- The front end of a hollow drive shaft in a robot's forearm; it turns the input of a reducer.
- Zero is the front face of the reducer's input; distances run rearward.
- Reducer input: bore Ø60 from 0 to 73 mm, with a 10 mm wide keyway whose top is 34.3 mm from the axis. The reducer is pushed on from the front.
- Lip seal for a Ø60 shaft, from 127 to 135 mm.
- Shaft tube: S355, 60 × 4 mm, front end at 155 mm, to be joined for good.
- A second shaft turns inside: Ø40 with a Ø44 collar. It is pushed through from the rear.
- Torque 52 N m, speed 1,120 rpm.
- Grease on the front side of the seal.
- Make 300 a year.

One plain Ø59.96 surface serves both the reducer's bore and the seal, so it can be ground in a single pass after welding. The seal's track is hard-chromed before that pass, as set out below. The bore is 46 mm, since the inner shaft's 44 mm collar has to pass.

That leaves a 7 mm wall. The keyseat is 10 × 50 mm and about 4 mm deep, with 3 mm left under it. The key's force is 52 / 0.03 = 1,730 N; on 40 mm of straight side that is 1,730 / (40 · 4) = 11 MPa.

At the rear a 40 mm spigot, 0.04 mm over the tube's 52 mm bore, is driven in and keeps the two in line. A 2 mm chamfer prepares the weld.

The part is turned from S355 bar, the tube's own steel, which welds without preheating. It starts 5 mm inside the reducer's input and is 190 mm long.

Bare S355 is too soft for the seal. The lip runs at π · 0.06 · 1,120 / 60 = 3.5 m/s and needs a track of about 45 HRC; S355 stays below 20, so the lip would wear a groove and let grease through. After welding, the track from 122 to 140 mm is therefore ground to Ø59.86 and hard-chromed, so that 0.05 mm of chrome is left when the whole surface is ground to Ø59.96.

The front edge has only a 0.5 mm chamfer, and the keyseat's edges are sharp. Both would cut the lip, so the shaft goes through the seal under a thin fitting sleeve that covers them. The sleeve has a tapered nose and reaches 70 mm back from the front edge, 10 mm past the keyseat. It comes off at the front before the key goes in.

CAD program (FreeCAD, mm):

```python
"""R shaft end. z runs rearward from the wrist's centre; the brief's zero, the front face of the reducer's input, lies at z = 245."""

import FreeCAD as App
import Part
from FreeCAD import Vector

PILOT_PLAY = 0.04


def turned_solid(section):
    """A solid about z from corners (diameter, z)."""
    points = [Vector(d / 2, 0, z) for d, z in section]
    face = Part.Face(Part.makePolygon(points + points[:1]))
    return face.revolve(Vector(0, 0, 0), Vector(0, 0, 1), 360)


FOREARM_LENGTH = 1490
TUBE = (60, 4, -1090, -345)  # outside, wall, from, to
SPIGOT, SPIGOT_FIT, WELD_CHAMFER = 40, 0.04, 2
SEAM = TUBE[2] + FOREARM_LENGTH  # the front ends are measured from the wrist centre

d, wall = TUBE[:2]
spigot = d - 2 * wall + SPIGOT_FIT
outside = d - PILOT_PLAY
bore = 46
start, end = 250, SEAM + SPIGOT
size = 0.5  # of the chamfers on the outer edges

# as ground; the seal's track, from z = 367 to 385, is hard-chromed before that
SHAFT_END = [
    (bore, start + size), (bore + 2 * size, start),
    (outside - 2 * size, start), (outside, start + size),
    # The corners of a front end's weld chamfer and of its spigot in the tube.
    (outside, SEAM - WELD_CHAMFER), (d - 2 * WELD_CHAMFER, SEAM),
    (spigot, SEAM), (spigot, end - size), (spigot - 2 * size, end),
    (bore + 2 * size, end), (bore, end - size),
]

# keyseat, milled down to floor; its length lies along z
width, height, length, floor, middle = 10, 8, 50, 26, 285
r = width / 2
low, high = middle - length / 2 + r, middle + length / 2 - r
outline = Part.Wire([
    Part.LineSegment(Vector(floor, r, low), Vector(floor, r, high)).toShape(),
    Part.Arc(Vector(floor, r, high), Vector(floor, 0, high + r), Vector(floor, -r, high)).toShape(),
    Part.LineSegment(Vector(floor, -r, high), Vector(floor, -r, low)).toShape(),
    Part.Arc(Vector(floor, -r, low), Vector(floor, 0, low - r), Vector(floor, r, low)).toShape(),
])
keyseat = Part.Face(outline).extrude(Vector(height, 0, 0))

result = turned_solid(SHAFT_END).cut(keyseat)
Part.show(result)
```
